The rear end of a small toy-car motor needs a support that also keeps its case from spinning.

The motor's rear boss is Ø10 and 2.3 mm long, with a flat on its underside 3.7 mm from the axis. The axis runs level, 9.05 mm above the deck. The motor arrives endways along that axis, after your piece is standing. Between its end cap and the next plate behind there is 2.6 mm.

Below you the 2 mm deck has two slots, 2.1 mm wide and 3.1 mm long, centred 3.8 mm either side of the axis. No screw can reach you from beneath. Above, a shelf closes down to 22 mm over the deck and is screwed to other pieces.

Stall torque is 2.5 mN m. A child assembles it once, indoors. Volume: 20,000 a year.

In a 2.6 mm gap, a 2 mm plywood plate on edge fits and matches the deck's slots. It is laser-cut.

The hole copies the boss with 0.1 mm of play, 10.1 mm across with its flat below. At stall the flat's edge, 3.4 mm out, sees about 2.5 / 3.4 = 0.7 N, which is little for plywood. The case can't turn, and the motor goes in only one way round. The boss slides in from the end, so the hole stays closed and keeps 2.2 mm of wood at its sides.

With no screw available, the plate is 22 mm high and the shelf holds it down. Two tabs, 3 mm wide and 1.8 mm long, stand in the deck. There are tabs at the foot only, so it can't be set upside down.

It is 14.5 mm wide up to 12 mm, then tapers to 4 mm where it meets the shelf.

The model, in FreeCAD:

```python
"""Cradle. Stands in slots of its own; the shelf bears on its top.

Drawn lying flat: y is the height over the deck, and x = 0 is under the motor's axis.
AXLE_Z, DECK_TOP and MOTOR_Z are heights over the floor that the car stands on.
"""

import math

import FreeCAD as App
import Part
from FreeCAD import Vector

PLY = 2  # every plate is 2 mm basswood plywood
CORNER = 0.5  # corners that hands meet
LEAD_IN = 0.3
AXLE_Z = 17
DECK_TOP = 23.5
TAB_W, TAB_H = 3, 1.8
TAB_OFFSET = 3.8  # a tab on each side of the middle
MODULE = 0.5
PINION_TEETH, GEAR_TEETH = 12, 50
MESH_SLACK = 0.05  # on the centre distance, which the play of axle and motor moves by 0.16 either way
TAIL_D = 10
TAIL_FLAT = 3.7
MOTOR_Z = AXLE_Z + MODULE * (PINION_TEETH + GEAR_TEETH) / 2 + MESH_SLACK
BOSS_PLAY = 0.1
UPRIGHT_H = 22
CRADLE_W, CRADLE_WAIST, CRADLE_TOP_W = 14.5, 12, 4


def rounded(corners, radius=CORNER):
    """A polygon plate with round corners: (u, v) takes the common radius, (u, v, r) its own."""
    points = [Vector(c[0], c[1], 0) for c in corners]
    plate = Part.Face(Part.makePolygon(points + points[:1])).extrude(Vector(0, 0, PLY))
    for u, v, *own in corners:
        r = own[0] if own else radius
        if r:
            middle = Vector(u, v, PLY / 2)
            edges = [e for e in plate.Edges if e.CenterOfMass.distanceToPoint(middle) < 1e-4]
            plate = plate.makeFillet(r, edges)
    return plate


def both_sides(half):
    """The corners of a left half, and back along the right."""
    return half + [(-x, *rest) for x, *rest in reversed(half) if x]


def tabs(offset=TAB_OFFSET):
    """Two tabs that stand on an edge along x."""
    tab = rounded(both_sides([(TAB_W / 2, -TAB_H), (TAB_W / 2, TAB_H)]), LEAD_IN)
    return [tab.translated(Vector(x, 0, 0)) for x in (-offset, offset)]


def keyed_boss(play=0):
    """The motor's rear boss with its flat."""
    r = (TAIL_D + play) / 2
    flat = TAIL_FLAT + play / 2
    half_chord = math.sqrt(r**2 - flat**2)
    start, end = Vector(half_chord, -flat, 0), Vector(-half_chord, -flat, 0)
    arc = Part.Arc(start, Vector(0, r, 0), end).toShape()
    chord = Part.LineSegment(end, start).toShape()
    return Part.Face(Part.Wire([arc, chord])).extrude(Vector(0, 0, PLY))


cradle = rounded(both_sides([(CRADLE_W / 2, 0, 0), (CRADLE_W / 2, CRADLE_WAIST, 3), (CRADLE_TOP_W / 2, UPRIGHT_H)]))
cradle = cradle.multiFuse(tabs()).removeSplitter()
boss = keyed_boss(BOSS_PLAY).translated(Vector(0, MOTOR_Z - DECK_TOP, 0))
cradle = cradle.cut(boss)  # takes the 130 motor's rear boss and its torque

result = cradle
Part.show(result)
```
